A souvenir doll's case carries a red seal with the maker's name, hung by a 1 mm cotton thread from the cord on its lid. It should call to mind the pressed seals on old documents, be legible at arm's length and weigh next to nothing. It is handled in damp shops but carries no load. The run is 50,000 a year, and it may cost only a trifle.

Nothing pulls on it, so card is enough, and a steel-rule die cuts the whole outline in one stroke. Red lacquer gives the colour and keeps damp out of the faces.

The disc is 19 mm across, room for a short name. Ten soft lobes, 0.9 mm deep, give the edge the look of a pressed seal. They are smooth curves, with no thin points to bend over in handling.

At 0.5 mm the card stays flat on its thread. I leave out a hole: the thread's end is laid on the face and stuck there.

The part in FreeCAD (millimetres):

```python
"""Seal."""

import math
import FreeCAD as App
import Part
from FreeCAD import Vector

SEAL_D, SEAL_LOBES, SEAL_SHEET = 19, 10, 0.5


def polar(r, degrees):
    return Vector(r * math.cos(math.radians(degrees)), r * math.sin(math.radians(degrees)), 0)


def seal_outline():
    """For each lobe, a valley and a crest."""
    return [polar(SEAL_D / 2 - 0.9 * (1 - k % 2), 180 * k / SEAL_LOBES) for k in range(2 * SEAL_LOBES)]


outline = Part.BSplineCurve()
outline.interpolate(Points=seal_outline(), PeriodicFlag=True)
seal = Part.Face(Part.Wire([outline.toShape()])).extrude(Vector(0, 0, SEAL_SHEET))

result = seal
Part.show(result)
```
